The base of a balancing robot needs a bottom member that ties two upright side plates and carries lift, battery and parking struts. From the axle's midpoint, x sideways and y rearward, the plates' inner faces lie at x ±62, with M4 screws at y −76, 16 and 108. A 100 × 80 mm lift column stands at y 40, round a 32 mm screw bearing with M4 screws at x ±22. The lift motor, at y 103, has a 30 mm pilot and four M4 on a 32 mm square, and must shift 1 mm each way to tension its belt. The battery's M4 threads lie at (±48, −22). Struts of 12 mm pass at (0, −98) and (−42, 102), with M3 threads 14 mm beside the first and fore and aft of the second; the front one must slide out forward. A belly cover hangs from M4 screws at (±48, −52) and (±52, 60). Loads are 1,800 N from the screw, 155 N·m from the column and 300 N a strut; 50 a year.

Everything here is a hole pattern in one plane, so the part is a flat 6 mm plate, laser cut and then drilled and tapped in a jig. It needs no bends and no forming tool. It is 124 mm wide, to fit between the side plates, and 236 mm long.

The side plates screw into its edges. An M4 thread in a 6 mm edge leaves 1 mm on each side, and 9 mm of depth makes up for the thin walls.

- The column is welded on, round a 32.2 mm hole for the screw bearing. Its sides end at x ±50, just where the belly cover's threads at (±52, 60) begin, so a weld all round would run into them. It is therefore a 2 mm fillet round the outside that is left out from y 50 to 70 on both sides. The 320 mm that remain take the column's 155 N·m at about 12 MPa, which even soft, welded aluminium bears easily. Behind the column, whatever exceeds 2 mm is filed off, as the motor comes that close when its belt is slackened.
- The motor's pilot and its four screws sit in slots with 2 mm of travel, which is the belt's take-up.
- The front strut's 14 mm slot is open at the front edge, so the strut slides out.
- A 76 × 71 mm window under the battery saves weight where nothing is fixed.

6061-T6 welds and taps well.

The model, in build123d:

```python
"""Floor. The lift motor slides in its slots to tension the belt. The underside is at z = 0, 83 mm below the axle."""

from build123d import *

COLUMN_Y = 40
PITCH = {2: 0.4, 2.5: 0.45, 3: 0.5, 4: 0.7, 5: 0.8, 6: 1}
CLEAR = {2: 2.4, 3: 3.4, 4: 4.5, 5: 5.5, 6: 6.6}
CHASSIS_X = 62
CHASSIS_BACK = 123
PLATE_T = 6
FLOOR_Z, SHELF_Z, DECK_Z = 88, 246, 462
CROSS_SCREWS = {FLOOR_Z: (-76, 16, 108), SHELF_Z: (-76, -16), DECK_Z: (-12, 92)}
LIFT_MOTOR_Y = 103
BELT_TAKE_UP = 1
STRUTS = {"front": (0, -98, 90), "rear": (-42, 102, 0)}
STRUT_D = 12
BATTERY_Y = -42
BATTERY_SCREWS = ((-48, 20), (48, 20))
BELLY_SCREWS = ((-48, -52), (48, -52), (-52, 60), (52, 60))  # the column's 2 mm fillet weld is left out beside the last two, from y 50 to 70
UP = (0, 0, 1)


def peg(d, start, end):
    """A cylinder between two points."""
    run = Vector(end) - Vector(start)
    return Solid.make_cylinder(d / 2, run.length, Plane(start, z_dir=run))


def cut(*solids):
    add(list(solids), mode=Mode.SUBTRACT)


def figure(*corners):
    """A flat outline. A corner (u, v, r) is rounded; a negative r chamfers it."""
    with BuildSketch() as sketch:
        area = sum(a[0] * b[1] - a[1] * b[0] for a, b in zip(corners, corners[1:] + corners[:1]))
        Polygon(*[c[:2] for c in corners[::1 if area > 0 else -1]], align=None)
        for u, v, r in (c for c in corners if len(c) > 2 and c[2]):
            corner = sketch.vertices().sort_by_distance((u, v, 0))[0]
            fillet(corner, r) if r > 0 else chamfer(corner, -r)
    return sketch.sketch


def both(*half):
    """The corners of a symmetric outline, from those on its +u side."""
    return (*half, *((-c[0], *c[1:]) for c in half[::-1] if c[0]))


def prism(outline, plane, start, end):
    """An outline drawn on a plane, between two distances along its normal."""
    return Solid.extrude((plane.offset(start) * outline).face(), plane.z_dir * (end - start))


def upright(outline, low, high):
    return prism(outline, Plane.XY, low, high)


def drill(points, way, d, depth):
    cut(*(peg(d, p, Vector(p) + Vector(way) * depth) for p in points))


def tap(points, way, size, depth, blind=True):
    """Metric threads; a blind one is drilled three pitches deeper."""
    drill(points, way, size, depth)
    if blind:
        core, deep = round(size - PITCH[size], 1), depth + 3 * PITCH[size]
        drill(points, way, core, deep)
        cut(*(Solid.make_cone(core / 2, 0, 0.3 * core, Plane(Vector(p) + Vector(way) * deep, z_dir=way)) for p in points))


def plate(outline, thickness, *windows):
    extrude(outline, thickness, dir=UP)
    if windows:
        cut(*(upright(w, 0, thickness) for w in windows))


def rounded(us, vs, r):
    """A rectangle between two values on each axis, with round corners."""
    return figure((us[0], vs[0], r), (us[1], vs[0], r), (us[1], vs[1], r), (us[0], vs[1], r))


def oval(u, v, half_u, half_v=None):
    edge = Wire.make_ellipse(half_u, half_v) if half_v else Wire.make_circle(half_u)
    return Pos(u, v) * Face(edge)


def slot(width, travel):
    """A slot along v."""
    with BuildSketch() as outline:
        SlotCenterToCenter(travel, width, rotation=90)
    return outline.sketch


def corners(u, v, z=0):
    return [(a * u, b * v, z) for a in (-1, 1) for b in (-1, 1)]


def edge_threads(half, ys, thickness=PLATE_T):
    for s in (1, -1):
        tap([(s * half, y, thickness / 2) for y in ys], (-s, 0, 0), 4, 9)


def strut_frame(end):
    x, y, turned = STRUTS[end]
    return Pos(x, y, FLOOR_Z + PLATE_T) * Rot(0, 0, turned)


with BuildPart() as floor:
    plate(figure(*both((20, STRUTS["front"][1] - 11, 8), (30, -86, 8), (CHASSIS_X, -86, 2), (CHASSIS_X, CHASSIS_BACK, 2), (32, CHASSIS_BACK, 6), (26, CHASSIS_BACK + 4, 6))), PLATE_T, rounded((-38, 38), (-78, -7), 10), oval(0, COLUMN_Y, 16.1),
          *(Pos(x, LIFT_MOTOR_Y + y) * slot(d, 2 * BELT_TAKE_UP) for x, y, d in ((0, 0, 30.2), *corners(16, 16, CLEAR[4]))))
    edge_threads(CHASSIS_X, CROSS_SCREWS[FLOOR_Z])
    tap([*((x, y, 0) for x, y in BELLY_SCREWS), *((x, COLUMN_Y, 0) for x in (-22, 22))], UP, 4, PLATE_T, blind=False)
    drill([(x, BATTERY_Y + y, 0) for x, y in BATTERY_SCREWS], UP, CLEAR[4], PLATE_T)
    cut(upright(Pos(0, STRUTS["front"][1] - 10) * slot(STRUT_D + 2, 20), 0, PLATE_T))  # the front strut slides out, to let the battery pass
    drill([(*STRUTS["rear"][:2], 0)], UP, STRUT_D + 2, PLATE_T)
    drill([(strut_frame(end) * Pos(0, y, -FLOOR_Z - PLATE_T)).position for end in STRUTS for y in (-14, 14)], UP, CLEAR[3], PLATE_T)

result = floor.part
```
